Low in the front of a home robot's white shell runs a slot. A dark piece behind it must close it, yet let the sensors see out.

Requirements, from the robot's vertical axis at the floor:
- The shell's slot is 58 to 91 high and ends 50 ahead of the axis on both sides.
- At 54 high the shell's inside is about 230 ahead and 251 to the side; it leans outward going up.
- Three tabs, their tops 47 high, can carry the piece.
- A laser scanner sweeps level at 86 high, and needs a free view 370 wide.
- Four stair sensors look 45 degrees down. Their beams cross the piece 77 high, 56 and 160 to each side.
- Three 16 mm sonars sit 68 high and must look level: one ahead, one about 64 degrees to each side.
- Shoes will knock it. 150 a year.

Shoes and long openings call for a tough sheet, so I form the band from black polycarbonate, 2 mm thick, and rout the openings.

- From 47 to 54 high it follows the leaning shell, which gives a glue flange. From there up it stands upright, so sonars set square to it look level.
- It ends 108 high, 17 mm above the slot, where its edge is out of sight.
- The scanner gets an open slit, 370 x 10 mm. A pane would put reflections in the beam.
- The stair sensors' windows, 28 x 32 mm, hang from the slit, so slit and windows are one routed opening. A 12 mm strip stays whole beneath them.
- The slit's ends are opened to 12 mm holes, because a knock would start a crack at a tighter end.
- The sonar holes are 16.25 mm.

The model, in build123d:

```python
"""Scanner band. Stands on the front shell's three rim tabs, which set its height."""

import functools
import math
from itertools import accumulate
from build123d import *

SKIN = [(-20, 209, 251, 231, 0), (95, 243, 283, 264, 0), (180, 244, 292, 268, 0), (345, 223, 280, 252, 0), (512, 179, 230, 206, 0),
        (640, 127, 181, 153, 0), (715, 105, 152, 126, 0), (775, 141, 160, 146, 2), (850, 190, 183, 186, 4), (942, 198, 196, 202, 5),
        (1050, 185, 170, 181, 5), (1118, 118, 98, 108, 3), (1150, 0, 0, 0, 0)]
SKIN_FOOT = 20  # degrees by which the skin leans out at its foot
WALL = 4  # the mean of a formed 6 mm sheet; fixings and panels lie on its inside, which the tool shapes
BED = 0.18
FAR = 400  # clears the whole body
SLOT_END = -50
BAND_T, BAND_Z, BAND_KNEE = 2, (47, 108), 54  # upright from its knee on
SLIT, SLIT_END_D, SCAN_Z = (370, 10), 12, 86  # open, for the scanner's beam
CLIFF_WINDOW = (28, 32)
PANEL_LAP = 10
CLIFF_LOOKS = [(56, 8), (160, 20)]  # where a beam passes the band, and its turn off the nose; they meet the floor 185 and 135 ahead of the castors
SONAR_TURNS, SONAR_Z, SONAR_D = (66, 294, 0), 68, 16
SIDES = (-1, 1)  # left, right


def cos(degrees):
    return math.cos(math.radians(degrees))


def sin(degrees):
    return math.sin(math.radians(degrees))


def span(x=(-FAR, FAR), y=(-FAR, FAR), z=(-FAR, 3 * FAR)):
    """The block between these limits."""
    return Solid.make_box(x[1] - x[0], y[1] - y[0], z[1] - z[0], Plane((x[0], y[0], z[0])))


def oval(left, right, half, full_left=0, full_right=0):
    """Two half ellipses, each swollen at its diagonals by so many per cent."""
    points = []
    for turn in range(0, 360, 15):
        reach, full = (left, full_left) if cos(turn) < 0 else (right, full_right)
        swell = 1 + full / 100 * sin(2 * turn) ** 2
        points.append((reach * cos(turn) * swell, half * sin(turn) * swell))
    return Wire([Edge.make_spline(points, periodic=True, parameters=list(range(25)))])


def skin_rows(inset, count=44):
    """The rows at even steps, each moved in square to the skin."""
    run = [0, *accumulate(math.hypot(b[0] - a[0], b[3] - a[3]) for a, b in zip(SKIN, SKIN[1:]))]
    lines = [Edge.make_spline([(row[k], row[4], row[0]) for row in SKIN], [(sin(SKIN_FOOT), 0, cos(SKIN_FOOT)), (-SKIN[-2][k] / SKIN[-2][3], 0, 0)],
                              parameters=run, scale=False).geom_adaptor() for k in (1, 2, 3)]
    rows = []
    for k in range(count):
        along = (run[-1] - 3) * k / (count - 1)
        points, ways = [line.Value(along) for line in lines], [line.DN(along, 1) for line in lines]
        rise = inset * ways[2].X() / math.hypot(ways[2].X(), ways[2].Z())
        radii = [p.X() - (inset * math.hypot(w.X(), w.Z()) - rise * w.X()) / w.Z() for p, w in zip(points, ways)]
        rows.append((points[2].Z() + rise, *radii, points[2].Y()))
    return rows


@functools.cache
def hull(inset):
    """The bowling pin, so far under its surface."""
    return Solid.make_loft([Pos(0, 0, z) * oval(*sizes) for z, *sizes in skin_rows(inset)])


def on_skin(start, way, inset=0):
    """The plane that touches the hull where a ray from inside leaves it; its y is uphill."""
    point, normal = max(hull(inset).find_intersection_points(Axis(start, way)), key=lambda hit: hit[0].dot(Vector(way)))
    return Plane(point, Vector(0, 0, 1).cross(normal), normal)


def forward(outline):
    """A front view drawn out through the front shell."""
    return Compound([Solid.extrude(Plane.YZ * face, (-FAR, 0, 0)) for face in outline.faces()])


BAND_R = [on_skin((0, 0, BAND_KNEE), way, WALL + BED).origin.dot(Vector(way)) for way in ((-1, 0, 0), (0, 1, 0))]  # ahead, and to the side
SONAR_PLANES = [Plane((-BAND_R[0] * cos(turn), -BAND_R[1] * sin(turn), SONAR_Z), z_dir=(-cos(turn) / BAND_R[0], -sin(turn) / BAND_R[1], 0)).offset(BED) for turn in SONAR_TURNS]


def bore(plane, d, reach=12):
    """A hole through the wall at this plane."""
    return Solid.make_cylinder(d / 2, 2 * reach, plane.offset(-reach))


BAND_ROOM = span(x=(-FAR, SLOT_END + 2 * PANEL_LAP), z=BAND_Z)


def band_form(inset):
    """A flange that follows the shell, and the upright wall above it; so far in."""
    foot = BAND_Z[0] - 10
    rings = [(foot, *[on_skin((0, 0, foot), way, WALL + BED).origin.dot(Vector(way)) for way in ((-1, 0, 0), (0, 1, 0))]), (BAND_KNEE, *BAND_R), (BAND_Z[1] + 30, *BAND_R)]
    rings[0] = tuple(low + 2 * (low - high) for low, high in zip(*rings[:2]))
    return Solid.make_loft([Wire([Pos(0, 0, z) * Edge.make_ellipse(front - inset, side - inset)]) for z, front, side in rings], ruled=True)


CLIFF_WINDOWS_AT = [(side * y, SCAN_Z + SLIT[1] / 2 - CLIFF_WINDOW[1] / 2) for side in SIDES for y, turn in CLIFF_LOOKS]


def slit_outline():
    """The scanner's slit, and hanging from it the windows of the cliff sensors."""
    with BuildSketch() as opening:
        with Locations((0, SCAN_Z)):
            SlotOverall(*SLIT)
        with Locations(*CLIFF_WINDOWS_AT):
            RectangleRounded(*CLIFF_WINDOW, 4)
    return opening.sketch


SLIT_ENDS = [Plane((-BAND_R[0] * math.sqrt(1 - k ** 2), BAND_R[1] * k, SCAN_Z), z_dir=(-math.sqrt(1 - k ** 2) / BAND_R[0], k / BAND_R[1], 0))
             for k in [side * (SLIT[0] / 2 - 2) / BAND_R[1] for side in SIDES]]

with BuildPart() as band:
    add(band_form(0) & BAND_ROOM)
    add(band_form(BAND_T), mode=Mode.SUBTRACT)
    add(forward(slit_outline()), mode=Mode.SUBTRACT)
    add([bore(plane, SLIT_END_D, 5) for plane in SLIT_ENDS], mode=Mode.SUBTRACT)  # crack stops
    add([bore(plane, SONAR_D + 0.25, 5) for plane in SONAR_PLANES], mode=Mode.SUBTRACT)

result = band.part
```
